- A sliding pin that holds a fishing line in a fork under a drone, and lets it fall when a servo draws it back.
- Datum: the pin's pivot with the pin shut; distances run forward along its axis.
- Fork: 3 mm bore. Guide starts at 10 mm, the line's slot lies from about 20 to 26.5 mm, and the nose ends at 31 mm.
- Travel: 13.8 mm back to open; up to 5.4 mm forward past shut.
- Link: stands on edge beside the pin, 3.15 mm from its axis, and turns on a shoulder screw with an M2 thread.
- Load: 12 N of bait across the slot; the servo pulls with 20 N.
- Dries out with salt and sand on it between trips.
- 2,500 a year.

Salt is the main enemy, so the pin is 316 stainless. The shank is 2.85 mm in the 3 mm bore, and that play keeps dried salt from seizing it.

Strength is no issue. With 12 N in the middle of a slot up to 8 mm wide, bending is 12 × 8 / 4 = 24 N mm on 2.27 mm³, or about 11 MPa. Half drawn, the pin is held at one end only, and at most 12 × 8 = 96 N mm makes 42 MPa.

The shank reaches 31.5 mm from the pivot, right through the nose, so the line can't slip round its end. The last 0.8 mm is tapered to find the far hole again on closing.

The head is 7 mm across and 7 mm long, with a cross hole for the M2 pivot screw. At full forward travel it still stands about 1 mm behind the guide. A flat milled on the link's side, 3 mm from the axis, lets the link pass with 0.15 mm to spare.

Apart from that flat and the hole, it is all turned.

The part in OpenSCAD (millimetres):

```openscad
// Release pin. The pivot is at the origin, forward is -X, and Z points sideways to the link; the play comes off the pin.

$fn = 96;

FRAME_T = 7;
PIN_D = 3;
PIN_L = 31.5;
PIN_Z = 4;
PIN_HEAD = 7;
PIN_PLAY = 0.15;  // so that dried salt doesn't seize it
eps = 0.01;

module pin() {
    radius = (PIN_D - PIN_PLAY) / 2;
    head = PIN_HEAD / 2;

    difference() {
        rotate([0, 90, 0])
            rotate_extrude()
                polygon([
                    [0, head],
                    [head - 0.4, head],
                    [head, head - 0.4],
                    [head, -head],
                    [radius, -head],
                    [radius, 0.8 - PIN_L],
                    [radius - 0.6, -PIN_L],
                    [0, -PIN_L]
                ]);

        translate([-PIN_HEAD, -PIN_HEAD / 2, FRAME_T - PIN_Z])
            cube([2 * PIN_HEAD, PIN_HEAD, 2]);

        cylinder(r = 1, h = PIN_HEAD + 2 * eps, center = true);
    }
}

pin();
```
